On the open rear left of a rover's deck, this housing presents three controls to a hand from above: an emergency stop with a 30 mm mushroom head on an M16 stem, 26 mm deep; an M16 main switch, 34 mm deep with a 17.6 mm bezel; and an M12 fuse holder, 26 mm deep with a 16 mm flange. Each is held by a nut from below. The deck has two tapped M4 holes, 70 mm apart across the rover. From midway between them, the deck's edge is 43 mm to the left and a tray 56 mm to the right. Two pairs of 2.8 mm leads come from the tray's side. It gets struck in a hurry and rained on; 20 a year.

The stop button must be hit without looking, so it has one half of the top to itself and the switch and fuse share the other. The mushroom's edge stays at least 10 mm from both, and they are 9 mm apart, enough for fingers.

The switch sets the height. At 34 mm deep in a 42 mm box, its tail ends 8 mm above the deck, with space for the leads to turn. A notch 16 mm wide and 8 mm high in the wall toward the tray lets both pairs in at deck level, away from the rain.

The box is 66 x 58 mm with 2.5 mm walls, open below so that nuts and wires can be fitted on the bench. Two ears, 3 mm thick, take the M4 screws and end 40.5 mm from the middle, inside the deck's edge. It is printed in PA12 powder, a tough material for a part that is struck, and 20 a year wouldn't repay a mould.

The part in build123d (millimetres):

```python
"""Stop box. Carries the fuse, the stop button and the main switch where a hand reaches them from above"""

from build123d import *

CLEAR = {2: 2.4, 3: 3.4, 4: 4.5, 5: 5.5, 6: 6.6}  # clearance holes by screw size
BUTTON_D = 16
BOX_SCREW_SEAT = 3
STOP_BOX = (66, 58, 42)
STOP_BOX_WALL = 2.5
STOP_BOX_R = 7
STOP_BOX_SCREWS = 70
STOP_BOX_NOTCH = (16, 8)
STOP_AT, FUSE_AT, SWITCH_AT = (15, 0), (-17, 14), (-17, -12)
FUSE_D = 12
LOW = (Align.CENTER, Align.CENTER, Align.MIN)

length, width, height = STOP_BOX
with BuildPart() as box:
    with BuildSketch():
        RectangleRounded(length, width, STOP_BOX_R)
    extrude(amount=height)
    fillet(box.faces().sort_by(Axis.Z)[-1].edges(), 1.5)
    with BuildSketch():
        SlotCenterToCenter(STOP_BOX_SCREWS, 11, rotation=90)
    extrude(amount=BOX_SCREW_SEAT)
    with BuildSketch():
        RectangleRounded(length - 2 * STOP_BOX_WALL, width - 2 * STOP_BOX_WALL, STOP_BOX_R - STOP_BOX_WALL)
    extrude(amount=height - STOP_BOX_WALL, mode=Mode.SUBTRACT)
    with Locations(STOP_AT, SWITCH_AT):
        Hole(BUTTON_D / 2 + 0.2)
    with Locations(FUSE_AT):
        Hole(FUSE_D / 2 + 0.2)
    with GridLocations(0, STOP_BOX_SCREWS, 1, 2):
        Hole(CLEAR[4] / 2)
    with Locations((SWITCH_AT[0], -width / 2)):
        Box(STOP_BOX_NOTCH[0], 4 * STOP_BOX_WALL, STOP_BOX_NOTCH[1], align=LOW, mode=Mode.SUBTRACT)  # both pairs of leads pass here

result = box.part
```
